One small part is to tension five toothed belts in a robot, in two kinds of place.

Twice it carries a belt's idler. The idler's bearing is 12 x 24 x 6, and its underside must stand 8 mm above the floor that the part sits on. The bearing's inner ring is 15.8 mm across; nothing may touch beyond that. Here it must shift the idler by at least 2 mm either way.

Three times it stands beside a motor and pushes on the edge of the motor's flange, which is 10 mm thick and lies on the same floor. The motor needs 0.8 mm either way.

Each place offers a single M4 thread in the floor. The belt pushes back with up to about 300 N. A fitter sets the part with one hand and locks it with the other. 200 a year.

With a single thread to work from, the part turns about its own screw, and the screw is off centre. I set the hole 2.5 mm off, which shifts the idler 2.5 mm either way. The 7 mm head of the M4 screw then just reaches the edge of the 12 mm journal and stays clear of the bearing.

The foot is 15 mm across and 8 mm high. It lifts the bearing to its height, touches only the inner ring, and is the cam that pushes the motors. The journal above it is 12.01 mm by 6 mm long, the bearing's width.

A 2.5 mm hole, 4 mm deep, on the other side of the journal takes a pin. The fitter turns the part with it while tightening the screw. The belt tries to turn it back with 300 N x 2.5 mm = 0.75 N m, which the clamped face resists.

It is turned from C45 bar, then drilled off centre.

The part in build123d (millimetres):

```python
"""Belt eccentric."""

import functools
import math
from build123d import *

SNUG = 0.01  # on the shafts and in the seats of small bearings, m5 and N7
CLEAR = {3: 3.4, 4: 4.5, 5: 5.5, 6: 6.6, 8: 9, 10: 11, 12: 13.5, 16: 17.5}
SLIM_BRG_W = 6
SHORT_D = 12
ECCENTRIC, ECCENTRIC_D, ECCENTRIC_FOOT, ECCENTRIC_PIN = 2.5, 15, 8, 2.5
DOWN = (Align.CENTER, Align.CENTER, Align.MAX)


def counterclockwise(points):
    area = sum(a[0] * b[1] - b[0] * a[1] for a, b in zip(points, points[1:] + points[:1]))
    return points if area > 0 else points[::-1]


def chamfered(points):
    """Corners (r, z), or (r, z, chamfer), as plain points."""
    out = []
    for before, here, after in zip(points[-1:] + points[:-1], points, points[1:] + points[:1]):
        if len(here) == 2:
            out.append(here)
            continue
        for other in (before, after):
            share = here[2] / math.dist(here[:2], other[:2])
            out.append((here[0] + (other[0] - here[0]) * share, here[1] + (other[1] - here[1]) * share))
    return out


def half_section(points):
    """The sketch that is revolved about z."""
    with BuildSketch(Plane.XZ) as sketch:
        Polygon(*counterclockwise(chamfered(points)), align=None)
    return sketch.sketch


def holes(places, d, depth, above=0):
    with Locations(*[place * Pos(0, 0, above) for place in places]):
        Cylinder(d / 2, depth + above, align=DOWN, mode=Mode.SUBTRACT)


SHORT_TIGHT = (SHORT_D + SNUG) / 2
ECCENTRIC_TOP = ECCENTRIC_FOOT + SLIM_BRG_W
BELT_ECCENTRIC = [(0, 0), (ECCENTRIC_D / 2, 0, 0.3), (ECCENTRIC_D / 2, ECCENTRIC_FOOT, 0.3), (SHORT_TIGHT, ECCENTRIC_FOOT), (SHORT_TIGHT, ECCENTRIC_TOP, 0.3), (0, ECCENTRIC_TOP)]
ECCENTRIC_SEAT, ECCENTRIC_KEY = Pos(-ECCENTRIC, 0, ECCENTRIC_TOP), Pos(SHORT_D / 2 - ECCENTRIC_PIN, 0, ECCENTRIC_TOP)


@functools.cache
def make_belt_eccentric():
    with BuildPart() as eccentric:
        revolve(half_section(BELT_ECCENTRIC), Axis.Z)
        holes([ECCENTRIC_SEAT], CLEAR[4], ECCENTRIC_TOP)
        holes([ECCENTRIC_KEY], ECCENTRIC_PIN, 4)  # for the pin that turns it
    return eccentric.part


result = make_belt_eccentric()
```
